Medium poured from a glass bottle clings to the rounded rim and runs down the neck. This part gives the mouth a clean pouring edge. Heights are from the glass rim, on the bottle's axis.

- Glass lip: 37.4 mm across at the rim with 0.5 mm rounded edges, swelling in a barrel shape to 38.5 mm at 2.7 mm below. It then narrows to a 38.0 mm groove from 4.2 mm down to a ledge at 6.5 mm.
- The screw cap passes over it with thread crests 42.3 mm across. Its ceiling stops 1.5 mm above the rim, and its seat covers the rim out to 35.5 mm.
- Goes on and comes off by hand, without tools or glue.
- Lets no liquid creep behind it at 50 °C; stays on in steam at 121 °C.
- Touches the medium, ethanol and dilute bleach.
- 5,000 a year for this bottle; smaller bottles share the part.

Polypropylene bears the steam and stretches enough to snap on. The skirt is only 0.45 mm thick, which keeps the push within reach of a hand.

A bead at its foot, 37.5 mm inside, spreads 0.5 mm a side over the lip and stays stretched 0.25 mm a side in the groove. Higher up, the bore narrows to 37.2 mm and wedges on the lip; this cone is the stop and a second barrier to liquid. At 121 °C the ring grows about 0.28 mm a side, so the grip goes but 0.22 mm of catch remains.

The top starts level with the rim and rises 1 mm to an edge 0.2 mm wide, which cuts the stream and lets the last drop run back. That leaves 0.5 mm under the cap's ceiling. The outside is 41.3 mm, clear of the thread crests.

It is injection moulded, in a tool shared with the smaller bottles. Only the bead is stripped over the core, at 3.2% stretch.

CAD program (FreeCAD, mm):

```python
"""Pouring ring. Z runs up from its foot, which sits 4.4 mm below the glass rim."""

import math

import FreeCAD as App
import Part
from FreeCAD import Vector

LIP_D = 38.5
LIP_CREST = (1.7, 3)  # under the rim
RING_D, RING_H, RING_SKIRT, RING_WALL = 41.3, 5.4, 4.4, 0.45  # a thin hoop that springs over the lip and passes the cap's thread
RING_CATCH, RING_BEAD_H, RING_PLAY = 0.5, 1.8, 0.1  # the bead at its foot, and its room round the lip's crest
RING_BORE, RING_EDGE = 37.2, 0.4  # the top of its bore wedges on the lip, level with the rim; land of the pouring edge
lip_r = LIP_D / 2
bead_r, hollow_r = lip_r - RING_CATCH, lip_r + RING_PLAY
ring_r = hollow_r + RING_WALL
RING_OUTSIDE = [
    (0, 0), (bead_r + RING_WALL, 0), (ring_r, RING_BEAD_H, 2), (ring_r, RING_SKIRT - 0.2, 1),  # skirt
    (RING_D / 2, RING_H - RING_EDGE), (RING_D / 2, RING_H), (0, RING_H),  # pouring edge
]
RING_ROOM = [
    (0, 0), (bead_r + 0.05, 0), (bead_r, 0.2), (hollow_r, RING_BEAD_H, 1.5),  # bead
    (hollow_r, RING_SKIRT - LIP_CREST[0], 1.5), (RING_BORE / 2, RING_SKIRT),  # cone that seals on the lip
    (RING_D / 2 - 0.2, RING_H), (0, RING_H),  # dished top
]


def revolved(section):
    """The solid that a half section sweeps about Z."""
    points = [Vector(corner[0], 0, corner[1]) for corner in section]
    edges = []
    end = points[0]
    for i in range(1, len(points)):
        point = points[i]
        if len(section[i]) == 3:
            radius = section[i][2]
            back = (points[i - 1] - point).normalize()
            ahead = (points[(i + 1) % len(points)] - point).normalize()
            half = back.getAngle(ahead) / 2
            setback = radius / math.tan(half)
            start = point + back * setback
            middle = point + (back + ahead).normalize() * (radius / math.sin(half) - radius)
            finish = point + ahead * setback
            edges.append(Part.LineSegment(end, start).toShape())
            edges.append(Part.Arc(start, middle, finish).toShape())
            end = finish
        else:
            edges.append(Part.LineSegment(end, point).toShape())
            end = point
    edges.append(Part.LineSegment(end, points[0]).toShape())
    return Part.Face(Part.Wire(edges)).revolve(Vector(0, 0, 0), Vector(0, 0, 1), 360)


result = revolved(RING_OUTSIDE).cut(revolved(RING_ROOM))
Part.show(result)
```
